This part hangs under the lid of a feeding arm's box. It holds the base servo, and carries the thrust bearing on which the whole arm turns. Datum: turning axis x = y = 0; z = 0 is the lid's mounting face, with the cradle below.

Lid: four M3 inserts on 50 x 50 mm, and two 4 mm pins, 3 long, at x ±34. Bearing: 57.15 outside, 38.1 bore, lower washer flat on z = 0.

Servo: shaft up, 22.9 wide in x, from y -10.5 to +33.5. Its 20 mm horn must end at z +0.6, which is 6 mm above the case's flat face. A raised area, 16.6 wide, stands 2.5 above that face between the axis and y 31. Two M2 threads at x ±9, y 31 face upward; within 3.6 mm of each, the raised area is cut back to the flat face.

Loads: 1.47 N m from the servo, 100 N down through the bearing, and with it the arm's tilting moment, up to 1.47 N m when the shoulder's servo stalls. The lid's pins and our holes scatter by a few tenths. 20 a year.

One piece sets both the bearing's face and the servo's height, so only its own thickness lies between them. The horn's position puts the servo's seat at z -5.4.

I print it in PLA on the bearing face, which comes out flat from the bed. The servo drops into a pocket with 0.15 mm play a side and 2 mm walls; the horn's opening thins the one at the nose to 1.25 mm. These walls should take the 1.47 N m, while two M2 screws at the tail keep the servo up. The screws keep out of the way: their holes are 2.6 mm, 0.3 mm clear all round, which covers the pocket's play and holes 0.15 mm out. At 2.1 mm, only 0.05 mm clear, they would take the torque before the walls do, and with holes a few tenths out they might not start at all. Before they are tightened, the servo must rock from wall to wall; a hole that stops it is filed wider, and 5 mm counterbores leave the 4 mm heads room for that. A recess clears the raised area, and a 22.8 mm opening clears the horn.

The 100 N goes into the lid through four M3 screws, 25 N each if it is central. The tilting moment adds up to 21 N on one of them, 46 N in all. Arms 9.5 mm wide join their bosses across the plate.

Scatter decides the fits. One pin has a round 4.3 mm hole and locates; the other has a slot 5.3 mm long and only clocks. The screw holes are 3.6 mm, 0.3 mm clear all round, so that the pins do the locating.

The part in FreeCAD (millimetres):

```python
"""Servo cradle. The face that carries the thrust bearing lies at z = 0; the servo's tail points to +y."""

import math
import FreeCAD as App
import Part
from FreeCAD import Vector

PUSH = 0.15  # play on each side
LEAD_IN = 0.5
TAIL_HOLE = 2.6  # M2 to ISO 273 coarse, since the pocket's walls take the torque
SERVO_NOSE, SERVO_TAIL, SERVO_W = 10.5, 33.5, 22.9
SERVO_FACE = 11.5
SERVO_BULGE = 14
BULGE_W = 16.6
MOUNT_X = 31
MOUNT_PITCH = 18
LUG_EYE = 3.2
COLLAR_D = 63
CRADLE_T, CRADLE_SEAT, CRADLE_H, CRADLE_WALL, CRADLE_PITCH, CRADLE_BOSS = 4, 5.4, 13.4, 2, 50, 9.5
CRADLE_PIN, CRADLE_PIN_X, CRADLE_PIN_SLOT, CRADLE_SINK = 4, 34, 5.3, 2
CRADLE_HOLE = 3.6  # M3 to ISO 273 coarse, since the pins locate the cradle
SPINDLE_D = 22
TAIL_HEAD = 5  # room for a 4 mm head to shift with its screw


def grid(dx, dy, x=0, y=0):
    return [(x + i * dx / 2, y + j * dy / 2) for i in (-1, 1) for j in (-1, 1)]


def ring(radius, count, start=0):
    return [(radius * math.cos(a := math.radians(start + 360 * k / count)), radius * math.sin(a)) for k in range(count)]


CRADLE_SCREWS = grid(CRADLE_PITCH, CRADLE_PITCH)
MOUNTS = (-MOUNT_PITCH / 2, MOUNT_PITCH / 2)


def cylinder_down(r, h, x=0, y=0, z=0):
    """A cylinder whose top lies at z."""
    return Part.makeCylinder(r, h, Vector(x, y, z - h))


def round_bar(length, width, depth, angle=0):
    """A bar with round ends, centred on the z axis, from z = 0 down."""
    r = width / 2
    x = length / 2 - r
    outline = [
        Part.LineSegment(Vector(-x, -r, 0), Vector(x, -r, 0)),
        Part.Arc(Vector(x, -r, 0), Vector(x + r, 0, 0), Vector(x, r, 0)),
        Part.LineSegment(Vector(x, r, 0), Vector(-x, r, 0)),
        Part.Arc(Vector(-x, r, 0), Vector(-x - r, 0, 0), Vector(-x, -r, 0)),
    ]
    bar = Part.Face(Part.Wire([c.toShape() for c in outline])).extrude(Vector(0, 0, -depth))
    bar.Placement = App.Placement(Vector(0, 0, 0), App.Rotation(Vector(0, 0, 1), angle))
    return bar


def pin_seats(pins, d, slot, depth):
    """Seats for two pins: a round hole locates the first, and a slot along their line only clocks the second."""
    first, second = pins
    angle = math.degrees(math.atan2(second[1] - first[1], second[0] - first[0]))
    clock = round_bar(slot, d + 2 * PUSH, depth, angle)
    clock.translate(Vector(second[0], second[1], 0))
    return [cylinder_down(d / 2 + PUSH, depth, *first), clock]


middle, long = (SERVO_TAIL - SERVO_NOSE) / 2, SERVO_TAIL + SERVO_NOSE + 2 * PUSH
pocket_w = SERVO_W + 2 * PUSH

plate = cylinder_down(COLLAR_D / 2, CRADLE_T)
diagonal = CRADLE_PITCH * math.sqrt(2) + CRADLE_BOSS
bars = [round_bar(diagonal, CRADLE_BOSS, CRADLE_T, angle) for angle in (45, 135)]
bars.append(round_bar(2 * CRADLE_PIN_X + CRADLE_BOSS, CRADLE_BOSS, CRADLE_T))

block_w, block_l = pocket_w + 2 * CRADLE_WALL, long + 2 * CRADLE_WALL
block = Part.makeBox(block_w, block_l, CRADLE_H, Vector(-block_w / 2, middle - block_l / 2, -CRADLE_H))
block = block.makeFillet(CRADLE_WALL, [e for e in block.Edges if e.BoundBox.ZLength > CRADLE_H / 2])
cradle = plate.multiFuse(bars + [block]).removeSplitter()

pocket = Part.makeBox(pocket_w, long, CRADLE_H, Vector(-pocket_w / 2, middle - long / 2, -CRADLE_SEAT - CRADLE_H))
cradle = cradle.cut(pocket).removeSplitter()
mouth = [
    e
    for e in cradle.Edges
    if abs(e.CenterOfMass.z + CRADLE_H) < 0.01
    and abs(e.CenterOfMass.x) < pocket_w / 2 + 0.01
    and abs(e.CenterOfMass.y - middle) < long / 2 + 0.01
]
cradle = cradle.makeChamfer(LEAD_IN, mouth)

# room for the case's raised side
bulge_w, bulge_h = BULGE_W + 0.6, SERVO_BULGE - SERVO_FACE + 0.4
bulge = Part.makeBox(bulge_w, MOUNT_X + 0.3, bulge_h, Vector(-bulge_w / 2, 0, -CRADLE_SEAT))
for x in MOUNTS:
    bulge = bulge.cut(Part.makeCylinder(LUG_EYE, bulge_h + 2, Vector(x, MOUNT_X, -CRADLE_SEAT - 1)))
cradle = cradle.cut(bulge)
cradle = cradle.cut(cylinder_down(SPINDLE_D / 2 + 0.4, CRADLE_H))

for x in MOUNTS:
    cradle = cradle.cut(cylinder_down(TAIL_HOLE / 2, CRADLE_SEAT, x, MOUNT_X))
    cradle = cradle.cut(cylinder_down(TAIL_HEAD / 2, CRADLE_SINK, x, MOUNT_X))
for x, y in CRADLE_SCREWS:
    cradle = cradle.cut(cylinder_down(CRADLE_HOLE / 2, CRADLE_T, x, y))
for seat in pin_seats(ring(CRADLE_PIN_X, 2), CRADLE_PIN, CRADLE_PIN_SLOT, CRADLE_T):
    cradle = cradle.cut(seat)

result = cradle.removeSplitter()
Part.show(result)
```
